- 50 a year, for the electrics of a motion platform, on a base plate that stands still.
- Datum: the middle of the plate's surface; x runs sideways, y to the back.
- Six servo drives, each 40 mm wide, 154 mm deep and 0.85 kg, stand in a row at 55 mm pitch, centred on x = 0. Their backs are at y = 40. Each has M4 fixings at 25 and 189 mm height, worked from the front only.
- Behind them: a 390 mm switchgear rail along x at y = 140, fixed at x = −150, 0 and 150.
- The plate has eight M5 threads for these electrics: four at x = ±155, y = 65 and 195, three under the rail's fixings, and one for an earth screw at x = 180, y = 60.
- A circuit board, 160 × 80 mm, stands 12 mm behind the drives' mounting, centred at x = 55 and 135 mm up. Six M3 fixings, on a 75 × 70 mm grid.
- The cover's two rear walls are 293.5 mm from the datum, facing 30° left and right of straight back. Its lid is at 226 mm.
- Everything must be earthed, and the drives give off heat.

The drives need an upright face and the rail a level one, so a single L does both: 3 mm sheet, laser cut, with one bend. Aluminium 5052 bends at a 4 mm inside radius without cracking and carries the drives' heat away. It is left bare, so an earth lug makes contact at its own screw.

The L is 400 mm wide and 196 mm high, which covers the drives' top fixings and stays under the lid. Its foot runs back to y = 210; the rear corners then keep over 11 mm from the walls.

The six drives weigh 50 N, 78 mm in front of the sheet. That bends the upright to 50 × 78 / 600 = 6.5 MPa, so it needs no ribs.

Twelve 5.4 mm holes take clinch nuts, because nobody can hold a nut behind the drives. Six 4.2 mm holes take pressed spacers for the board. The foot has 5.5 mm holes: four for the plate, three for the rail, one for earth.

The model, in CadQuery:

```python
"""Drive rack."""

import cadquery as cq

RACK_T, RACK_R, RACK_W, RACK_Y, RACK_END, RACK_H = 3, 4, 400, 40, 210, 196
RACK_HOLES = [(x, y) for x in (-155, 155) for y in (65, 195)]
DRIVE_H = 150
DRIVE_Z = 32
DRIVE_X = [55 * (k - 2.5) for k in range(6)]
DRIVE_HOLES = (-7, DRIVE_H + 7)
RAIL_Y = 140
RAIL_HOLES = (-150, 0, 150)
BOARD_X = 55
BOARD_Z = 135
BOARD_HOLES = [(x, y) for x in (-75, 0, 75) for y in (-35, 35)]
RACK_EARTH = (180, 60)
CLEAR = {3: 3.4, 4: 4.5, 5: 5.5, 6: 6.6}
CLINCH_HOLE, STANDOFF_HOLE = 5.4, 4.2
RAIL_SCREWS = [(x, RAIL_Y) for x in RAIL_HOLES]
DRIVE_SCREWS = [(x, DRIVE_Z + z) for x in DRIVE_X for z in DRIVE_HOLES]
SPACERS = [(BOARD_X - x, BOARD_Z + y) for x, y in BOARD_HOLES]

t = RACK_T
floor = cq.Workplane("XY")
wall = cq.Workplane("XZ", origin=(0, RACK_Y + t, 0))

result = (
    cq.Workplane("YZ")
    .polyline([
        (RACK_END, 0),
        (RACK_END, t),
        (RACK_Y + t, t),
        (RACK_Y + t, RACK_H),
        (RACK_Y, RACK_H),
        (RACK_Y, 0),
    ])
    .close()
    .extrude(RACK_W / 2, both=True)
    .edges(cq.selectors.NearestToPointSelector((0, RACK_Y + t, t)))
    .fillet(RACK_R)
    .edges(cq.selectors.NearestToPointSelector((0, RACK_Y, 0)))
    .fillet(RACK_R + t)
    .copyWorkplane(floor)
    .pushPoints([*RACK_HOLES, *RAIL_SCREWS, RACK_EARTH])
    .circle(CLEAR[5] / 2)
    .cutBlind(t)
    .copyWorkplane(wall)
    .pushPoints(DRIVE_SCREWS)
    .circle(CLINCH_HOLE / 2)
    .cutBlind(t)
    .copyWorkplane(wall)
    .pushPoints(SPACERS)
    .circle(STANDOFF_HOLE / 2)
    .cutBlind(t)
)
```
